A servo motor hangs shaft down over a gear and has to drive it at 4 to 1; design the small gear on its shaft. The shaft is 22 mm across and 52 long, with a 6 mm key. The large gear has 92 teeth of module 2 and 20°, lies 34 to 52 mm below the motor's face, and its axis is 115 mm away. Its upper tooth ends have a 1.5 mm chamfer. The motor gives 17.5 N m at peak and runs at up to 3,700 rpm, in grease. It is lowered in blind through a 60 mm bore with the small gear already on it. Play matters, since the pair positions a robot; 400 are needed a year.

Ratio and centre distance leave 23 teeth, 50 mm over the tips, which passes the 60 mm bore. The teeth are 20 mm wide and overlap the large gear by 1 mm at each end, so a small error in height costs hardly any contact.

At peak the tooth force is 17.5 / 0.023 = 760 N. Over some 16 mm of full contact that bends a tooth with about 760 / (16 × 2 × 0.33) = 72 MPa. Strength is easy; wear is what would add play, so I use 16MnCr5, turned, hobbed and case hardened at the teeth, with the bore ground afterwards.

The lower tooth ends have a 1.5 mm chamfer, to slip into mesh unseen. Above the teeth a hub of 38 by 20 mm lengthens the keyed bore to 40 mm. It also takes an M5 set screw opposite the keyway, clear of the teeth. Between keyway and tooth root more than 6 mm of steel remain.

CAD program (build123d, mm):

```python
"""Pinion, as it stands in use: z = 0 is the lower end of its teeth, 53 mm below the motor's face, and the hub points up to the motor."""

import math
from functools import cache
from typing import NamedTuple
from build123d import *

UP = (0, 0, 1)
PITCH = {3: 0.5, 4: 0.7, 5: 0.8, 6: 1, 8: 1.25, 10: 1.5, 12: 1.75, 14: 1, 16: 2, 36: 1.5}  # 14 and 36 are the fine threads of fittings
TAP_DRILL = {3: 2.5, 4: 3.3, 5: 4.2, 6: 5, 8: 6.8, 10: 8.5, 12: 10.2, 14: 13, 16: 14, 36: 34.5}
CLEAR = {3: 3.4, 4: 4.5, 5: 5.5, 6: 6.6, 8: 9, 10: 11, 12: 13.5, 16: 18}
HEAD = {3: (5.5, 2.5), 4: (7, 3), 5: (8.5, 4), 6: (10, 5), 8: (13, 6), 10: (16, 8), 12: (18, 10), 16: (24, 14)}  # ISO 4762: head, key
SINK = {3: 6.5, 4: 8, 5: 9.5, 6: 11, 8: 15, 10: 18, 16: 34}
BONDED_SEAL = (6.7, 10, 1)
DRILL_POINT = 0.3  # height of a 118 degree point, in diameters


def polar(r, angle):
    return r * math.cos(math.radians(angle)), r * math.sin(math.radians(angle))


def ring_of(count, circle, start=0):
    return [polar(circle / 2, start + 360 * k / count) for k in range(count)]


def polygon(points):
    return Face(Wire.make_polygon(points))


def turned(profile, on=Plane.XY, mode=Mode.ADD):
    """Revolves the outline (radius, height) about the normal of on."""
    return revolve(on * polygon([(r, 0, z) for r, z in profile]), Axis(on.origin, on.z_dir), mode=mode)


def rod(d, start, end, on=Plane.XY, mode=Mode.ADD, taper=0):
    """A cylinder from height start to end; with taper it narrows toward end."""
    return turned([(0, start), (d / 2, start), (d / 2 - abs(end - start) * math.tan(math.radians(taper)), end), (0, end)], on, mode)


def prism(face, start, end, on=Plane.XY, mode=Mode.ADD, taper=0):
    """Extrudes a flat outline from height start to end; with taper it narrows toward end."""
    way = on.z_dir * math.copysign(1, end - start)
    placed = on.offset(start) * face
    return extrude(placed if placed.normal_at().dot(way) > 0 else -placed, abs(end - start), dir=way, taper=taper, mode=mode)


def keyed_bore(d, key, start, end, on=Plane.XY):
    """A bore with its DIN 6885 keyway toward +X."""
    rod(d, start, end, on, Mode.SUBTRACT)
    prism(polygon([(0, -key / 2), (keyway_top(d, key), -key / 2), (keyway_top(d, key), key / 2), (0, key / 2)]), start, end, on, Mode.SUBTRACT)


def keyway_top(d, key):
    return d / 2 + {4: 1.8, 5: 2.3, 6: 2.8}[key]


class Holes(NamedTuple):
    """Holes that go depth below the face on: "plain", "reamed" or "tapped"."""

    on: Plane
    spots: list
    d: float
    depth: float
    kind: str = "plain"
    through: bool = True
    sink: tuple = ()  # counterbore above the face: diameter, height
    above: float = 0  # rough metal above the face

    @property
    def drill(self):
        return TAP_DRILL[self.d] if self.kind == "tapped" else self.d - (0.2 if self.d < 13 else 0.5) if self.kind == "reamed" else self.d

    @property
    def drilled(self):
        """Depth of the drill's full diameter."""
        return self.depth + (2.5 * PITCH[self.d] if self.kind == "tapped" and not self.through else 0)

    def solids(self):
        r, tip = self.d / 2, self.drill / 2
        top = [(0, self.sink[1]), (self.sink[0] / 2, self.sink[1]), (self.sink[0] / 2, 0), (r, 0)] if self.sink else [(0, self.above), (r, self.above)]
        end = [(0, -self.depth)] if self.through else [(tip, -self.depth), (tip, -self.drilled), (0, -self.drilled - DRILL_POINT * self.drill)]
        one = Solid.revolve(polygon([(x, 0, z) for x, z in dict.fromkeys([*top, (r, -self.depth), *end])]), 360, Axis.Z)
        return [self.on.location * Pos(*spot) * one for spot in self.spots]

    @property
    def mouths(self):
        return [self.on.from_local_coords(spot) for spot in self.spots]

    def threads(self):
        return [{"male": False, "d": self.d, "pitch": PITCH[self.d], "from": tuple(self.on.from_local_coords((*s, 0))), "to": tuple(self.on.from_local_coords((*s, -self.depth)))} for s in self.spots]


class Screws(NamedTuple):
    """ISO 4762 screws whose heads bear on the face on, and which pass through grip, a washer included, before they meet their thread."""

    on: Plane
    spots: list
    d: int
    length: int
    grip: float
    washer: tuple = (0, 0, 0)  # bore, diameter, thickness

    @property
    def seat(self):
        return self.on.offset(-self.washer[2])

    def clear(self, sink=0):
        return Holes(self.seat, self.spots, CLEAR[self.d], self.grip - self.washer[2], sink=(SINK[self.d], sink) if sink else ())

    def tapped(self, through=0):
        return Holes(self.on.offset(-self.grip), self.spots, self.d, through or math.ceil(self.length - self.grip + 1.5 * PITCH[self.d]), "tapped", bool(through))

    def seen_from(self, place):
        """The same screws in the coordinates of a piece that stands at place."""
        return self._replace(on=Plane(place.inverse() * self.on.location))

    def places(self, frame):
        return [frame * self.on.location * Pos(*spot) for spot in self.spots]

    def copies(self, frame):
        return [place * make_screw(self.d, self.length) for place in self.places(frame)]

    def washers(self, frame):
        return [place * Pos(0, 0, -self.washer[2]) * make_ring(*self.washer) for place in self.places(frame)]

    @property
    def name(self):
        return f"ISO4762 M{self.d}x{self.length}"


def machine(*features):
    """Cuts the features from the part that is being built."""
    for feature in features:
        add(feature.solids(), mode=Mode.SUBTRACT)


class Servo(NamedTuple):
    """AC servo motor with brake and absolute encoder: flange face on z = 0, shaft toward +Z, sockets toward +Y."""

    name: str
    side: int
    pilot: int
    circle: int
    screw: int
    flange: int
    shaft: int
    key: int
    shaft_l: int
    stator_l: int
    brake_l: int
    encoder_l: int
    encoder_d: int
    grams: int

    @property
    def spots(self):
        return ring_of(4, self.circle, 45)

    @property
    def spigot(self):
        return max(3, round(self.side / 26))

    @property
    def draw_bolt(self):
        """A bolt for gears that are pulled onto the end of the shaft, which this pinion isn't; on the large motors a bonded seal under its head keeps the grease out of the gear's bore."""
        if self.side < 100:
            return Screws(Plane.XY.offset(self.shaft_l + 6), [(0, 0)], 4, 16, 6)
        return Screws(Plane.XY.offset(self.shaft_l + 27), [(0, 0)], 6, 40, 27, BONDED_SEAL)

    def socket(self, encoder):
        """The mouth of the power and brake socket, or of the encoder's."""
        if self.side < 100:  # small motors have two flying leads instead, which leave the stator side by side
            return BUSH_ROW * (encoder - 0.5), self.side / 2 + 2, 5 - self.stator_l
        if encoder:
            return 0, self.encoder_d / 2 + 14, -(self.stator_l + self.brake_l + self.encoder_l / 2)
        return 0, self.body / 2 + 12, 20 - self.stator_l

    @property
    def body(self):
        return self.side - (10 if self.side > 120 else 0)


J1_SERVO = Servo("AC servo motor 130 flange 2 kW 6.4 N m 220 V, 24 V brake, 17-bit absolute encoder, thermal protector, shaft seal", 130, 110, 145, 8, 12, 22, 6, 52, 92, 36, 30, 84, 8600)
MODULE = 2
PINION_TEETH = 23
BACKLASH = 0.1
PINION_W = 20
PINION_HUB = (38, 20)
TOOTH_LEAD = 1.5  # chamfer on the tooth ends that meet as the motor is lowered and rocked to and fro
BUSH_ROW = 10


def broken(points):
    """A turned outline in which a corner (radius, height, size) is chamfered."""
    outline = []
    for k, point in enumerate(points):
        here = Vector(point[:2])
        ends = [here + (Vector(p[:2]) - here).normalized() * point[2] for p in (points[k - 1], points[(k + 1) % len(points)])] if len(point) > 2 else [here]
        outline += [(round(p.X, 3), round(p.Y, 3)) for p in ends]
    return outline


def pitch_radius(teeth):
    return MODULE * teeth / 2


def gear_outline(teeth):
    """Involute teeth of 20 degrees, the first on +X."""
    pitch, alpha = pitch_radius(teeth), math.radians(20)
    base, root, tip = pitch * math.cos(alpha), pitch - 1.25 * MODULE, pitch + MODULE

    def half_angle(r):
        pressure = math.acos(min(base / r, 1))
        return math.degrees((math.pi * MODULE / 2 - BACKLASH) / (2 * pitch) + math.tan(alpha) - alpha - math.tan(pressure) + pressure)

    radii, step, edges = [root + (tip - root) * k / 6 for k in range(7)], 360 / teeth, []
    for middle in (k * step for k in range(teeth)):
        rising, falling = ([Vector(polar(r, middle + side * half_angle(r))) for r in radii[::-side]] for side in (-1, 1))
        edges += [Edge.make_spline(rising), Edge.make_three_point_arc(rising[-1], polar(tip, middle), falling[0]), Edge.make_spline(falling),
                  Edge.make_three_point_arc(falling[-1], polar(root, middle + step / 2), polar(root, middle + step - half_angle(root)))]
    return Face(Wire(edges))


def cut_teeth(teeth, width):
    prism(Face(Wire.make_circle(pitch_radius(teeth) + 2 * MODULE), [gear_outline(teeth).outer_wire()]), 0, width, mode=Mode.SUBTRACT)


def set_screw_hole(d, r, bore, z, angle=0):
    """A radial tapped hole from radius r into the bore."""
    return Holes(Plane(origin=(*polar(r, angle), z), x_dir=UP, z_dir=(*polar(1, angle), 0)), [(0, 0)], d, r - bore / 2 + 1, "tapped")


PINION_PROFILE = broken([(J1_SERVO.shaft / 2, 0, 0.5), (pitch_radius(PINION_TEETH) + MODULE + 0.01, 0, TOOTH_LEAD), (pitch_radius(PINION_TEETH) + MODULE + 0.01, PINION_W), (PINION_HUB[0] / 2, PINION_W), (PINION_HUB[0] / 2, PINION_W + PINION_HUB[1], 1), (J1_SERVO.shaft / 2, PINION_W + PINION_HUB[1], 0.8)])
PINION_SET = set_screw_hole(5, PINION_HUB[0] / 2, J1_SERVO.shaft, PINION_W + PINION_HUB[1] / 2, 180)


def hexagon(across, start, end, on=Plane.XY, mode=Mode.ADD):
    prism(polygon(ring_of(6, across / math.cos(math.pi / 6))), start, end, on, mode)


@cache
def make_screw(d, length):
    head, key = HEAD[d]
    with BuildPart() as screw:
        turned([(0, -length), (0.4 * d, -length), (d / 2, 0.1 * d - length), (d / 2, 0), (head / 2, 0), (head / 2, 0.9 * d), (0.45 * head, d), (0, d)])
        hexagon(key, 0.45 * d, d, mode=Mode.SUBTRACT)
    return screw.part


@cache
def make_ring(bore, d, height):
    """Washers and sleeves."""
    with BuildPart() as ring:
        turned([(bore / 2, 0), (d / 2, 0), (d / 2, height), (bore / 2, height)])
    return ring.part


with BuildPart() as pinion:
    turned(PINION_PROFILE)
    cut_teeth(PINION_TEETH, PINION_W)
    keyed_bore(J1_SERVO.shaft, J1_SERVO.key, 0, PINION_W + PINION_HUB[1])
    machine(PINION_SET)

result = pinion.part
```
